A small pivot joins the moving end of a vacuum gauge's measuring tube to the link that drives the pointer. It is fixed for good in a 1.1 mm hole in a brass lug 0.5 mm thick, and the brass link, 0.8 mm thick with a 1.6 mm eye, must turn freely in front of the lug and never come off. The link rocks about 2° at each change of vacuum under less than 0.1 N, and a hairspring always holds its eye against the same side of the pivot; there is a trace of oil, the air is at -20 to 50 °C, and the yearly need is 30,000.

Free turning matters more here than strength, since the load is under 0.1 N. The link runs on a 1.5 mm shoulder in its 1.6 mm eye. That 0.1 mm of play would be a large error at the pointer, but the hairspring keeps it on one side.

The shoulder is 1.2 mm long for a 0.8 mm link. The 0.4 mm left over lets the link lie slightly askew without binding, and staking cannot clamp it, because the shoulder meets the lug first. A 2.6 mm head, 0.6 mm thick, overlaps the eye by 0.5 mm all round.

Behind the shoulder, a 1 mm tenon passes through the lug and is upset to 1.45 mm, wider than the 1.1 mm hole.

Nickel silver runs against the brass link as an unlike metal and can still be staked. Head, shoulder and tenon are all cold-headed from wire, which is quick at 30,000 a year.

The model, in FreeCAD:

```python
"""Link rivet."""

import FreeCAD as App
import Part
from FreeCAD import Vector

EDGE_BREAK = 0.4
CAP_T = 0.5
END_PLAY = 0.2
UPSET = 1.45
UPSET_H = 0.6
LINK_T = 0.8
LINK_EYE = 1.6
PIVOT_HEAD_D, PIVOT_HEAD_H, PIVOT_SHANK, PIVOT_PLAY = 2.6, 0.6, 1, 0.1
SHOULDER_H = LINK_T + 2 * END_PLAY


def round_step(d, z0, z1):
    """A length of one diameter along z."""
    return Part.makeCylinder(d / 2, abs(z1 - z0), Vector(0, 0, min(z0, z1)))


def rim(piece, z):
    """The outer edge of a round piece at height z."""
    circles = [e for e in piece.Edges
               if isinstance(e.Curve, Part.Circle) and abs(e.CenterOfMass.z - z) < 1e-4]
    return max(circles, key=lambda e: e.Curve.Radius)


def riveted_tenon(d, grip):
    """A tenon below z = 0, upset behind a sheet as thick as grip."""
    tenon = round_step(d, 0, -grip)
    return tenon.fuse(round_step(UPSET * d, -grip, -grip - UPSET_H))


shoulder = SHOULDER_H
grip = CAP_T

rivet = round_step(PIVOT_HEAD_D, shoulder, shoulder + PIVOT_HEAD_H)
rivet = rivet.makeFillet(EDGE_BREAK, [rim(rivet, shoulder + PIVOT_HEAD_H)])
rivet = rivet.fuse(round_step(LINK_EYE - PIVOT_PLAY, 0, shoulder))
rivet = rivet.fuse(riveted_tenon(PIVOT_SHANK, grip)).removeSplitter()

result = rivet
Part.show(result)
```
